- Carries the closing force of a pipe clamp from a flat steel bar into a rocker, while letting the rocker shift along the bar when the pipe size changes.
- Datum: the roller's axis.
- Turns on a 6 mm pin through a bought PTFE-lined bush, 6 × 8 × 6 mm, pressed into it.
- Sits in a fork 6.2 mm wide.
- The bar is 6 mm thick and hardened. Its underside runs 6 mm above the axis; a finger that lifts the roller passes 6.2 mm below it.
- Load 3,570 N, standing still when the clamp is shut; it rolls only a little under load.
- Dust and grit, no regular greasing.
- Needed: 400 a year.

Bar and finger fix the diameter at 12 mm, and the fork allows a length of 6 mm. What is left to settle is whether so small a roller survives.

Line contact on about 5.6 mm of length gives 0.418 × √(3,570 × 210,000/(5.6 × 6)) ≈ 1,970 MPa. Soft steel would take a flat, so I turn it from 16MnCr5, case-harden it and grind it. The bush sees 3,570/(6 × 6) = 99 MPa, a load for a lined bush at rest, and it needs no grease.

The 8 mm bore leaves a 2 mm wall. Edges are broken by only 0.2 mm, to keep the contact long, and the bore has a 0.3 mm lead-in for pressing the bush.

The model, in CadQuery:

```python
"""Tail roller."""

import cadquery as cq

BUSH_WALL = 1
LEAD_IN = 0.3  # chamfer at the mouth of each fit
TAIL_ROLLER_D = 12
BAR_T = 6
PIN_D = 6

radius = TAIL_ROLLER_D / 2
bore_radius = PIN_D / 2 + BUSH_WALL

# The (radius, z) profile of a turned piece.
result = (
    cq.Workplane("XZ")
    .polyline(
        [
            (bore_radius, 0),
            (radius - 0.2, 0),
            (radius, 0.2),
            (radius, BAR_T - 0.2),
            (radius - 0.2, BAR_T),
            (bore_radius + LEAD_IN, BAR_T),
            (bore_radius, BAR_T - LEAD_IN),
        ]
    )
    .close()
    .revolve(360, (0, 0, 0), (0, 1, 0))
)
```
